Positions run from the middle of a toy quadcopter at floor level: x sideways, y to the tail, z up.

- Locks a hand-tilted axle at three angles; a child's fingertip behind the tail frees it with under 10 N.
- Axle: centre y 12, z 20. Its index has 3.1 mm radius and |x| up to 3.5; notches are 0.4 wide at 2.3 radius, flanks 18 degrees (front) and 46 (rear).
- Cheeks beside the index from |x| 3.5, with 0.2 of side play, swing below it.
- Holds 5.4 mN m; should slip before 99 mN m, where the rotor guards yield.
- Frame: support at z 16.1, y -2.3 to 1; pegs 1.8 across at x ±6, y -0.7; posts with 1.1 pilots at x ±11.2, y -5.8, tops z 16.1; rear bar top z 14.7, y 15.8 to 17.2.
- Cell: a soft lithium pouch under the leaf, |x| up to 9, y up to 15.5, top z 14 when new; its bay leaves it room to swell to z 14.7.
- Canopy: tail ends at y 22.7, rim z 16; a rib at y 15.8 to 17.5 reaches down to z 19.2.
- 100,000 yearly.

Spring, tooth and finger tab can be one moulding if the material springs back after thousands of presses. Acetal does that better than polypropylene and slides well on the index.

The spring is a leaf, 11 mm from its root to the tooth. It tapers from 17 to 6 mm in width and from 1.6 to 1.3 mm in thickness, which spreads the strain. At 6 mm it passes between the cheeks with 0.5 mm a side, more than their play.

The tooth copies the notch and is moulded 0.6 mm too high, so it is always pressed in. I estimate 2.8 N there and about 5 N at the tab, both to be tested. The 18 degree flank holds thrust but cams out under a hard knock.

Behind the axle the leaf rises to a heel, which lands on the rear bar and limits the bending. The tab then drops under the canopy and reaches 4.8 mm beyond its tail. Two holes fit the pegs, and two ears are screwed to the posts.

The heel and a wide bend behind the tooth keep the leaf off a new cell. The free leaf is 2 mm above a new cell, and the tooth is clear of the index after 1.4 mm. The heel lands after 3.1 mm. An even leaf, held at its root and pressed 24 mm out, sinks in proportion to x²(72 − x) at x mm from the root. So the tooth, at 11 mm, falls half as far as the heel at 16.2 mm: 1.6 mm, or about 1.4 mm with the taper. The heel thus lands about as the tooth comes clear; 1 mm lower, it would keep the lock shut. Just behind the tooth, a leaf with a tight bend of 2.2 mm radius would then be down 1.7 to 1.9 mm, which leaves only 0.1 to 0.3 mm above the cell. So the underside turns up in a bend of 5 mm radius that begins under the tooth. This gains about 0.2 mm and leaves 0.3 to 0.5 mm. The top follows at 3 mm radius, so that the leaf is no thinner in the bend. On the first mouldings the heel's underside must be set, by tenths, so that the tooth just comes clear, and the gap checked over the thickest new cell. A swollen cell must be replaced, as the leaf would still press on it.

The model, in CadQuery:

```python
"""Tilt lock."""

import math
import cadquery as cq

DRAFT = 1
HINGE_Y, HINGE_Z = 12, 20
CELL_Y = -0.5
BAY_L = 32.6
DECK_TOP = 16
BAY_REAR = CELL_Y + BAY_L / 2
MID_BEAM = (-2.3, 1)
POST_D = 3
LOCK_SCREW = (11.2, -5.8)
PEG = (6, -0.7)
PEG_D = 1.8
SCREW_HOLE = 1.6
TOOTH_R, TOOTH_TIP, TOOTH_H = 2.3, 0.4, 1
TOOTH_FRONT, TOOTH_REAR = 18, 46  # degrees; the front flank bears thrust and landings, and cams out before the arms yield
LEAF_W, LEAF_ROOT_W, LEAF_WAIST_Y = 6, 17, 6.8  # the leaf rises between the cheeks at both ends of their play
LEAF_Z, LEAF_ROOT_T, LEAF_T = DECK_TOP + 0.1, 1.6, 1.3
LEAF_PRELOAD = 0.6
FOOT = [(9.8, 1), (11.6, -3.6), (12.3, -4.8), (10.2, -6.9), (8.4, -6.4), (6.4, -4.2)]  # half outline
EAR_T = 1.2
HEEL_Z, HEEL_T = 17.8, 1.3  # the leaf's raised end
TAB_Y, TAB_KNEE, TAB_END, TAB_Z = 17.7, 22.1, 27.5, 12.4  # the finger tab reaches out from under the tail


def lean(height, degrees=DRAFT):
    return height * math.tan(math.radians(degrees))


def both_sides(half):
    return [*half, *((-x, y) for x, y in reversed(half))]


def outline(points, rounds=None):
    """A closed outline; rounds gives a radius to corners by their number."""
    sketch = cq.Sketch().polygon([*points, points[0]])
    for corner, radius in (rounds or {}).items():
        nearest = cq.selectors.NearestToPointSelector((*points[corner], 0))
        sketch = sketch.vertices(nearest).fillet(radius).reset()
    return sketch


def wedge(inner, outer):
    """The lock's tooth as it sits under the axle, between two distances from the axle's centre."""
    def flanks(r):
        return [(-TOOTH_TIP / 2 - lean(r - TOOTH_R, TOOTH_FRONT), -r), (TOOTH_TIP / 2 + lean(r - TOOTH_R, TOOTH_REAR), -r)]
    return [*flanks(outer), *reversed(flanks(inner))]


def make_tilt_lock():
    root, land = MID_BEAM[1], HINGE_Z - TOOTH_R - TOOTH_H + LEAF_PRELOAD
    under, heel_top, tab_top = land - LEAF_T, HEEL_Z + HEEL_T, TAB_Z + HEEL_T
    rise = HINGE_Y + 1.5  # where the leaf turns up, in a wide bend that keeps it off the cell

    # Tapered leaf, rising behind the index to its heel; the finger tab slants down under the canopy's tail and ends in a lip
    side_view = outline(
        [(root - 1, LEAF_Z), (root, LEAF_Z), (HINGE_Y - 1, under), (rise + 0.3, under), (BAY_REAR - 0.1, HEEL_Z), (TAB_Y, HEEL_Z), (TAB_KNEE, TAB_Z), (TAB_END, TAB_Z),
         (TAB_END, tab_top + 0.6), (TAB_END - 0.8, tab_top + 0.6), (TAB_END - 1.2, tab_top), (TAB_KNEE + 0.6, tab_top), (TAB_Y + 0.6, heel_top),
         (BAY_REAR - 0.4, heel_top), (rise, land), (HINGE_Y - 1, land), (root, LEAF_Z + LEAF_ROOT_T), (root - 1, LEAF_Z + LEAF_ROOT_T)],
        {3: 5, 4: 0.5, 5: 0.5, 6: 2.3, 7: 0.5, 8: 0.3, 11: 1, 12: 1.8, 13: 1.5, 14: 3},
    )
    plan = [(LEAF_ROOT_W / 2, root - 1), (LEAF_ROOT_W / 2, root), (LEAF_W / 2, LEAF_WAIST_Y), (LEAF_W / 2, TAB_END)]
    top_view = outline(both_sides(plan), {2: 3, 3: 1.5, 4: 1.5, 5: 3})
    leaf = (
        cq.Workplane("YZ", origin=(-LEAF_ROOT_W / 2, 0, 0))
        .placeSketch(side_view)
        .extrude(LEAF_ROOT_W)
        .intersect(cq.Workplane("XY").placeSketch(top_view).extrude(HINGE_Z))
    )
    tooth = (
        cq.Workplane("YZ", origin=(-LEAF_W / 2, HINGE_Y, HINGE_Z + LEAF_PRELOAD))
        .placeSketch(outline(wedge(TOOTH_R, TOOTH_R + TOOTH_H), {2: 0.15, 3: 0.15}))
        .extrude(LEAF_W)
    )

    # Foot, set by the frame's pegs and screwed down at two ears beside the cell
    ears = [(side * LOCK_SCREW[0], LOCK_SCREW[1]) for side in (1, -1)]
    pegs = [(side * PEG[0], PEG[1]) for side in (1, -1)]
    foot = (
        cq.Workplane("XY", origin=(0, 0, LEAF_Z))
        .placeSketch(outline(both_sides(FOOT), {0: 1, 4: 1.5, 5: 2, 6: 2, 7: 1.5, 11: 1}))
        .extrude(LEAF_ROOT_T)
        .pushPoints(ears)
        .circle(POST_D / 2)
        .extrude(LEAF_ROOT_T)
        .pushPoints(ears)
        .circle(SCREW_HOLE / 2)
        .cutBlind(LEAF_ROOT_T)
    )
    ear_relief = (
        cq.Workplane("XY", origin=(0, 0, LEAF_Z + EAR_T))
        .pushPoints(ears)
        .circle(POST_D / 2 + 0.1)
        .extrude(LEAF_ROOT_T)
    )
    peg_holes = (
        cq.Workplane("XY", origin=(0, 0, LEAF_Z))
        .pushPoints(pegs)
        .circle(PEG_D / 2 + 0.05)
        .extrude(LEAF_ROOT_T)
    )
    lock = leaf.union(tooth).union(foot).cut(ear_relief).cut(peg_holes)
    for x, y in pegs:
        lock = lock.cut(cq.Workplane(obj=cq.Solid.makeCone(PEG_D / 2 + 0.25, PEG_D / 2 + 0.05, 0.3, cq.Vector(x, y, LEAF_Z))))
    return lock


result = make_tilt_lock()
```
